The last reducer of a robot's wrist is driven by a short 5 mm shaft. This part holds the shaft's two bearings in line with the reducer. Heights are above the top face of the reducer's fixed toothed ring.
- Toothed ring: 40 mm outside, 5 mm thick, six M2.5 through holes on a 35 mm circle, 30° from the zero line.
- Bearings: two of 5 × 11 × 5 mm, each with a flange 12.5 × 1 mm, together filling 5.1 to 15.1 mm, flanges outermost.
- Spinning hub below them: 12.5 mm across, up to 3.6 mm; the wheel under it, 27.1 mm across, ends at 0, and so does the thin toothed cup that turns round the wheel, 28 mm across.
- Room: a 42 mm bore up to 6.1 mm, then 26 mm. M2.5 heads, 2.5 mm high, lie in it too.
- Up to 6,000 rpm, thrust both ways, grease all round.
- 1,000 a year.

The bearings must run true to the toothed ring, so this is a turned part, in 6061-T6 because its loads are small. The register is cut in jaws bored true to the hub.

A 3 mm plate lies on the toothed ring. With the 2.5 mm screw heads it reaches 5.5 mm, inside the 6.1 mm available. A thin lip, 41.8 mm outside, reaches 2 mm down over the ring and centres the cap on it.

From the plate a 19 mm hub rises through the narrower room. Its bearing bore goes straight through and is 8 mm long: the two bearings have 4 mm each behind their flanges, so they meet in the middle and the flanges rest on the bore's ends. Thrust in either direction then ends on a flange, with no snap ring. Below, a 14 mm bore clears the spinning hub, and the plate is relieved by 0.6 mm over the wheel and the cup's rim.

The model, in FreeCAD:

```python
"""Input cap. Its hub lies between the flanges of the shaft's two bearings, which so hold the shaft both ways.

z points up, and the toothed ring's top face lies at z = -28.6.
"""

import FreeCAD as App
import Part
from FreeCAD import Vector

CLEAR = {2: 2.4, 2.5: 2.9, 3: 3.4, 4: 4.5, 5: 5.5, 8: 9}
CUP_D = 40
CUP_W = 5
CUP_PCD = 35
CUP_TEETH_D = 28
CUP_DEPTH = 15.9
MINI_D = 11
MINI_W = 5
MINI_FLANGE_T = 1
ROLLER_W = 8
MITRE_BACK = 13.5
NOSE_RING_Z = -62
CARTRIDGE_D, CUP_REGISTER = 42, 2  # the room's bore, and how far the lip reaches down over the toothed ring
INPUT_CAP_T = 3
CLAMP_T = 2.5
ROLLER_Z = NOSE_RING_Z + 2
CUP_Z = ROLLER_Z + ROLLER_W + CLAMP_T + CUP_DEPTH
MINI_SEAT = MINI_D - 0.01


def bolt_circle(z, pcd, screws):
    """Seats on a circle: so many at even steps, half a step off the x axis."""
    angles = [(k + 0.5) * 360 / screws for k in range(screws)]
    return [App.Rotation(Vector(0, 0, 1), a).multVec(Vector(pcd / 2, 0, z)) for a in angles]


def raised(seats, height):
    return [seat + Vector(0, 0, height) for seat in seats]


CUP_SEATS = bolt_circle(CUP_Z, CUP_PCD, 6)


def screw_holes(seats, m, grip):
    """Clearance holes through a piece that lies on these tapped seats."""
    return [Part.makeCylinder(CLEAR[m] / 2, grip + 2, seat - Vector(0, 0, 1)) for seat in seats]


def turned(profile, lead_ins=()):
    """A profile (radius, height) revolved about the z axis, with lead-ins at the corners listed by number."""
    corners = [Vector(r, 0, z) for r, z in profile]
    points = []
    for k, corner in enumerate(corners):
        if k in lead_ins:
            for neighbour in (corners[k - 1], corners[(k + 1) % len(corners)]):
                points.append(corner + (neighbour - corner).normalize() * 0.3)
        else:
            points.append(corner)
    section = Part.Face(Part.makePolygon(points + [points[0]]))
    return section.revolve(Vector(0, 0, 0), Vector(0, 0, 1), 360)


under, rim = CUP_Z + CUP_W, CARTRIDGE_D / 2 - 0.1
top, floor = -MITRE_BACK - MINI_FLANGE_T, -MITRE_BACK - 2 * MINI_W + MINI_FLANGE_T
cap = turned([(CUP_TEETH_D / 2 + 0.5, under), (CUP_D / 2, under), (CUP_D / 2, under - CUP_REGISTER), (rim, under - CUP_REGISTER), (rim, under + INPUT_CAP_T),
              (9.5, under + INPUT_CAP_T), (9.5, top), (MINI_SEAT / 2, top), (MINI_SEAT / 2, floor),
              (7, floor), (7, under + 0.6), (CUP_TEETH_D / 2 + 0.5, under + 0.6)], lead_ins=[2, 4, 7, 8])
cap = cap.cut(screw_holes(raised(CUP_SEATS, CUP_W), 2.5, INPUT_CAP_T))

result = cap
Part.show(result)
```
